We need the core of a mecanum wheel whose rollers lean 45 degrees, as a right-hand thread does.

It sits on a 12 mm axle with a 4 x 4 x 20 key that stands 1.5 mm proud, and is held between two faces 42.3 mm apart, with slight end play. The drive peaks at 5 N m.

Round it stand six roller carriers at 60 degrees. Each has a flat foot, 39 long, 8 wide and 8 high, whose underside must lie 19 mm from the axle's centre. The long side of the foot is square to its roller. Two M4 x 16 screws go through the foot, 14.5 each side of its middle. A wheel load of 152 N can act 44 mm out along the roller and tries to tip the foot across its width.

The rollers leave a free radius of 35 mm. Ten a year.

Six flat seats round an axle suggest hexagon bar, so I start from 6061-T6, 44 mm across flats and 42 mm long. Its corners reach 25.4 mm, well inside the rollers. It is turned and bored to 12 mm, and the keyway broached. At 5 N m the key presses with 833 N on 1.5 x 16 mm, or 35 MPa.

A slot is milled at 45 degrees across each flat, 3 mm deep, which puts its floor at 19 mm. It is 8.3 mm wide for the 8 mm foot, and sets the roller's lean without a jig at assembly.

Tipping gives 152 x 44 = 6.7 N m over half the foot's width, about 0.84 kN in each screw. The screws enter by 8 mm, and the threads are 9.5 mm deep. The holes pass 10 mm to the side of the axle's centre, so they miss the bore.

CAD program (OpenSCAD, mm):

```openscad
// Right hub.

$fn = 96;

WHEEL_RADIUS = 65;
STATIONS = 6;
ROLLER_ANGLE = 45;
ROLLER_RADIUS = 15;
ROLLER_CIRCLE = WHEEL_RADIUS - ROLLER_RADIUS;
CARRIER_FOOT = 39;
CARRIER_SCREW = 4;
PITCH = 0.7;  // M4
CORE = 3.3;
CARRIER_SCREW_Y = 14.5;
CARRIER_SCREW_DEPTH = 9.5;
LEAD_IN = 0.4;
HUB_FLATS = 44;
HUB_WIDTH = 42;
HUB_SLOT = 8.3;
HUB_SLOT_DEPTH = 3;
CARRIER_DROP = ROLLER_CIRCLE - HUB_FLATS / 2 + HUB_SLOT_DEPTH;
AXLE = 12;
KEY = 4;
KEY_IN_HUB = 1.8;
eps = 0.01;

// A blind tapped hole, down from z = 0; it ends in the point of a 118 degree drill.
module tapped_hole(d, core, pitch, depth) {
    drilled = depth + 3 * pitch;
    rotate_extrude()
        polygon([
            [0, eps], [d / 2, eps], [d / 2, -depth], [core / 2, -depth],
            [core / 2, -drilled], [0, -drilled - 0.3 * core]
        ]);
}

// A roller's middle in the hub's frame: z along the roller, x outward.
module station(number) {
    rotate([0, 0, number * 360 / STATIONS])
        translate([ROLLER_CIRCLE, 0, 0])
            rotate([-ROLLER_ANGLE, 0, 0])
                children();
}

module axle_bore() {
    r = AXLE / 2;
    half = HUB_WIDTH / 2;
    rotate_extrude()
        polygon([
            [0, -half - eps], [r + LEAD_IN, -half - eps], [r + LEAD_IN, -half],
            [r, LEAD_IN - half], [r, half - LEAD_IN],
            [r + LEAD_IN, half], [r + LEAD_IN, half + eps], [0, half + eps]
        ]);
    translate([0, -KEY / 2, -half - eps])
        cube([r + KEY_IN_HUB, KEY, HUB_WIDTH + 2 * eps]);
}

module carrier_seat() {
    translate([-CARRIER_DROP, 0, 0]) {
        translate([0, -CARRIER_FOOT, -HUB_SLOT / 2])
            cube([10, 2 * CARRIER_FOOT, HUB_SLOT]);
        for (s = [-1, 1])
            translate([0, s * CARRIER_SCREW_Y, 0])
                rotate([0, 90, 0])
                    tapped_hole(CARRIER_SCREW, CORE, PITCH, CARRIER_SCREW_DEPTH);
    }
}

difference() {
    linear_extrude(height = HUB_WIDTH, center = true)
        rotate(180 / STATIONS)
            circle(r = HUB_FLATS / 2 / cos(180 / STATIONS), $fn = STATIONS);
    axle_bore();
    for (k = [0 : STATIONS - 1])
        station(k) carrier_seat();
}
```
